A USB power bank hangs under the turning deck of a toy turret, and this part holds it there. The origin is the deck's underside above the pack's centre, with x along the pack.

- Pack: 94 by 22 by 22 mm, 68 g, top 0.3 mm below the deck. It gets warm in use.
- Ports: both on the +x end. The supply plug's grip is 16 mm wide and 8 mm high, centred 13.3 mm below the deck. The charging plug sits 8 mm higher, with a grip 12 by 6.4 mm. Both stay reachable.
- Fixing points: two 3.3 mm holes through the deck at (±24, -17.5) mm, shared with the electronics above. The screws are 2.9 x 13 mm tapping, driven from below. They need 4.6 mm for deck and tray and at least 5.5 mm of thread.
- Room: the fixed base begins at y = -24. The tops of its legs are 22 mm below the deck there and slope down to 31 mm below it at y = -13.
- 50 units a year.

The deck can serve as the lid, so the holder is an open trough that shuts the pack in against it. No strap or clip is needed.

The trough is 94.6 by 22.6 mm inside, with 0.3 mm round the pack and 1.6 mm walls. It hangs 24.2 mm below the deck and begins at y = -12.9, where the legs are 31 mm down, so it clears them.

Both screws are on one side, so a flange reaches forward to them and ends at y = -22, short of the base. It is 2.4 mm thick, which leaves the screws 6 mm of thread. The pack's 0.67 N acts 17.5 mm behind the screws, the holder's own 0.16 N (16 g) about 15.5 mm behind them, and the flange's front edge bears on the deck 4.5 mm ahead of them. The pull is about (0.67 × 22 + 0.16 × 20) / 4.5 = 4.0 N over two screws.

The +x end has a notch 18 mm wide and 18.3 mm deep, which frees both plugs. Three 14 mm holes in the floor let heat out.

It is printed solid in PETG on its floor, with supports under the flange.

The model, in CadQuery:

```python
"""Battery holder. A trough that shuts the pack in against the deck; z = 0 is the deck's underside."""

import cadquery as cq

RUN = 0.3
LARGE_HOLE = 3.3
TRAY_Y = 75.5
BOX_L = 69
BOX_SCREWS = [(-24, -9), (24, -9)]
USB_A_GRIP = (16, 8, 28)
INLET_ROOM = 1
BANK_L = 94
BANK_W = 22
BANK_Y = 84
BANK_PORT_Z = -2
HOLDER_WALL, HOLDER_EAR, HOLDER_EAR_T, HOLDER_VENT = 1.6, 4.5, 2.4, 14

length, room = BANK_L + 2 * RUN, BANK_W + 2 * RUN
screws = [(x, TRAY_Y + y - BANK_Y) for x, y in BOX_SCREWS]

trough = (
    cq.Workplane("XY")
    .rect(length + 2 * HOLDER_WALL, room + 2 * HOLDER_WALL)
    .extrude(-(room + HOLDER_WALL))
    .edges("|X and <Z")
    .chamfer(HOLDER_WALL)
)
ears = (
    cq.Workplane("XY", origin=(0, screws[0][1] - HOLDER_EAR + room / 2, 0))
    .rect(BOX_L, room)
    .extrude(-HOLDER_EAR_T)
    .edges("|Z")
    .fillet(HOLDER_EAR)
    .faces(">Z")
    .workplane(origin=(0, 0, 0))
    .pushPoints(screws)
    .hole(LARGE_HOLE)
)
pack = cq.Workplane("XY").rect(length, room).extrude(-room)
# for the supply and charging plugs
inlet = (
    cq.Workplane("XY", origin=(length / 2, 0, 0))
    .rect(2 * HOLDER_WALL, USB_A_GRIP[0] + 2 * INLET_ROOM)
    .extrude(-(room / 2 - BANK_PORT_Z + USB_A_GRIP[1] / 2 + INLET_ROOM))
)
# lets the pack's heat out
vents = (
    cq.Workplane("XY", origin=(0, 0, -room))
    .rarray(BANK_L / 3, 1, 3, 1)
    .circle(HOLDER_VENT / 2)
    .extrude(-HOLDER_WALL)
)

result = trough.union(ears).cut(pack).cut(inlet).cut(vents)
```
